This is the right wall of a tracked mower's chassis. It carries the track drive and the deck's lift pivots. Datum: the sprocket axis on the outer face, x forward, z up, in mm.

- Gearbox on the inner face: 62 nose through the wall, four M8 screws at radius 42, at 57, 177, 237 and 357 degrees from forward. Its case, radius 55 round this axis and round (-45, 89), rises past the wall's top.
- Track beam welded outside, x -140 to 345, underside z -148.
- Lift pivots, M10 bolts: (259, 9) and (541, 9).
- A rail web stands 36 to 40 inboard, z -22 to 54, up to the front end at x 632.
- A rib, 6 thick and 30 wide, is welded upright to the inner face at x 69, z -148 to 54.
- Battery tray across the rear, back face x -195, floor z -107.
- Bolted down on top at z 58: M8 at x -146, 21 inboard; M6 at x 58, 22 inboard.
- Sprocket pull: 1.6 kN, 83 outboard.
- Outdoors; hands touch its edges. 300 a year.

The sprocket's pull bends the wall with 1,600 x 83 = 133 N m. A bare 4 mm strip as wide as the gearbox case has 110 x 4² / 6 = 293 mm³ and would see 453 MPa, more than the 355 MPa at which S355 yields. The rib beside the case takes the moment up into the rail: with 60 mm of wall it has about 1,760 mm³, and sees 76 MPa even if it takes all of it. So 4 mm S355 is enough with the rib, but not without it. The wall is laser cut and folded once.

The fold turns a 40 mm flange inwards at z 58. With the web it makes the rail, a channel open below, and it gives the top bolts a seat. The gearbox case has to rise through this flange, so the flange is cut away from x -130 to 37. The cut goes 10 mm down, past the bend, so that the fold ends cleanly.

Where the track beam is welded on, the wall keeps its full depth down to z -148. Ahead of the beam only the rail is needed, so the lower edge sweeps up to z -22 through two 50 mm radii rather than a sharp notch.

The nose hole is 62.5 mm, which centres the gearbox. Bolt holes are 9 and 11 mm. The two holes in the flange take nuts fixed from below. A 14 mm hole near the front is spare. Outline edges are broken by 0.3 mm.

CAD program (CadQuery, mm):

```python
"""Right side plate. Outer face on y = 0, with y inboard; the top flange and the web under it form the side rail. The brief's datum, the sprocket axis, lies at x = -195, z = 302."""

import math
import cadquery as cq

PLATE = 4
CLEAR = {3: 3.4, 4: 4.5, 5: 5.5, 6: 6.6, 8: 9, 10: 11}  # clearance holes
CLINCH = {4: (5.4, 7.9, 2), 5: (6.4, 8.7, 2), 6: (8.7, 11, 4)}  # self-clinching nuts: shank, body, height
EDGE_BREAK = 0.3  # brushed onto the cut edges of the large sheet pieces that a hand meets
SPROCKET = (-195, 302)
SIDE_Y, RAIL_Z, RAIL_W, RAIL_LOW = 310, 360, 40, 280
FRONT_X, REAR_X = 437, -390
RAIL_GAP = (-325, -158)  # the top flange leaves room for the reducer
BEAM_Z = 158
SEAM = (-335, 150)  # where beam and side plate meet
WELD_NUT = (10.5, 14, 6.5)  # DIN 929 M8: spigot, across flats, height
REAR_POST_Y = 289
FOOT_BOLT_X = -341
MOTOR_LEAN = 27
NOSE_D = 62
CASE_BOLT_R, CASE_BOLTS = 42, (60, 120, 240, 300)
PIVOTS_X, PIVOT_Z = (346, 64), 311
STAY_Y = 288
STAY_BOLT_X = -137


def polar(r, angle, centre=(0, 0)):
    return (centre[0] + r * math.cos(math.radians(angle)), centre[1] + r * math.sin(math.radians(angle)))


CASE_BOLTS_AT = [polar(CASE_BOLT_R, 90 + MOTOR_LEAN + a, SPROCKET) for a in CASE_BOLTS]


def brushed(sheet, thick, edge):
    """Outline and windows are broken on both sides; round holes stay square for their nuts and screws."""
    across = lambda e: e.geomType() == "LINE" and abs(e.Length() - thick) < 0.01
    return (
        sheet.faces()
        .filter(lambda f: any(map(across, f.Edges())) and 2 * f.Area() < thick * f.outerWire().Length())
        .edges()
        .filter(lambda e: not e.IsClosed() and not across(e))
        .chamfer(edge)
    )


low, below_bend = BEAM_Z - PLATE, RAIL_Z - 2.5 * PLATE

outline = (
    cq.Workplane("XZ")
    .polyline([
        (REAR_X, RAIL_Z + 1), (REAR_X, 185), (SEAM[0], low), (SEAM[1], low),
        (SEAM[1] + 20, 235), (265, RAIL_LOW), (FRONT_X, RAIL_LOW), (FRONT_X, RAIL_Z + 1),
        (RAIL_GAP[1], RAIL_Z + 1), (RAIL_GAP[1], below_bend), (RAIL_GAP[0], below_bend), (RAIL_GAP[0], RAIL_Z + 1),
    ])
    .close()
    .extrude(-RAIL_W)
)
for x, z, radius in [(REAR_X, 185, 20), (SEAM[1] + 20, 235, 50), (265, RAIL_LOW, 50)]:
    outline = outline.edges("|Y").edges(cq.selectors.NearestToPointSelector((x, RAIL_W / 2, z))).fillet(radius)

plate = (
    cq.Workplane("YZ", origin=(REAR_X, 0, 0))
    .moveTo(RAIL_W, RAIL_Z)
    .lineTo(2 * PLATE, RAIL_Z)
    .tangentArcPoint((0, RAIL_Z - 2 * PLATE), relative=False)
    .lineTo(0, low)
    .lineTo(PLATE, low)
    .lineTo(PLATE, RAIL_Z - 2 * PLATE)
    .tangentArcPoint((2 * PLATE, RAIL_Z - PLATE), relative=False)
    .lineTo(RAIL_W, RAIL_Z - PLATE)
    .close()
    .extrude(FRONT_X - REAR_X)
    .intersect(outline)
)

plate = (
    plate.copyWorkplane(cq.Workplane("XZ"))
    .pushPoints([SPROCKET])
    .hole(NOSE_D + 0.5, 2 * PLATE)
    .pushPoints(CASE_BOLTS_AT)
    .hole(CLEAR[8], 2 * PLATE)
    .pushPoints([(x, PIVOT_Z) for x in PIVOTS_X])
    .hole(CLEAR[10], 2 * PLATE)
    .pushPoints([(399, 328)])
    .hole(14, 2 * PLATE)  # spare hole
)

plate = (
    plate.copyWorkplane(cq.Workplane("XY", origin=(0, 0, RAIL_Z)))
    .pushPoints([(STAY_BOLT_X, SIDE_Y - STAY_Y)])
    .hole(CLINCH[6][0], 2 * PLATE)
    .pushPoints([(FOOT_BOLT_X, SIDE_Y - REAR_POST_Y)])
    .hole(WELD_NUT[0], 2 * PLATE)
)

result = brushed(plate, PLATE, EDGE_BREAK)
```
